When a breaker opens, a steel lever 10 mm thick swings against a fixed post and has to be stopped without a hard blow. The post is 22 mm in diameter. Along it, 31 mm are free between a latch's hub and a step where the post thins to 14 mm, and the lever strikes 7 to 17 mm from the hub. The lever's edge can be cut to suit the stop. About 18 J are stored in the springs that drive it, part of which is lost on the way. There may be grease on the post, the temperature is -5 to 40 °C, and the stop must not creep along the post. Quantity: 1,050 a year.

A rubber sleeve on the post needs no fastening and no mould. It is sawn from tube in NBR, which stands grease.

The bore is 21 mm, so the sleeve is stretched by 1 mm over the post and grips it. A length of 30 mm nearly fills the free space, and the lever strikes well inside both ends. The outside is 36 mm, which leaves about 7 mm of rubber between lever and post. Being round, the sleeve has no position to set, and can be turned to a fresh side when it wears.

Alone, this wall is too thin for the blow. Squeezed to half its thickness, NBR of 70 Shore A takes up 1 to 2 J per cm³, and only about 2 cm³ lie between the lever's edge and the post: 2 to 4 J in all. Even if half of the 18 J is lost on the way, 9 J arrive, and the sleeve would bottom. It therefore serves only as the end stop, and an oil damper that takes the blow is asked of the drive's designer: a bought one for at least 20 J a stroke, with a body M20 x 1.5 and a stroke of 12 mm. The post has no room for it. It can stand above a further arm of the lever, 100 mm long, on the other side of the shaft, which rises as the breaker opens. The lever must meet it before the sleeve, and 1 mm of its stroke must be left when the lever lies on the sleeve, so that the damper never bottoms. No breaker may be switched with the sleeve alone. How far the lever rebounds must be tested.

The model, in CadQuery:

```python
"""Buffer. Only the end stop: the blow needs an oil damper, which the drive still lacks."""

import cadquery as cq

PILLAR_D = 22
BUFFER_D, BUFFER_BORE, BUFFER_L = 36, PILLAR_D - 1, 30

result = (
    cq.Workplane("XY")
    .circle(BUFFER_D / 2)
    .circle(BUFFER_BORE / 2)
    .extrude(BUFFER_L)
)
```
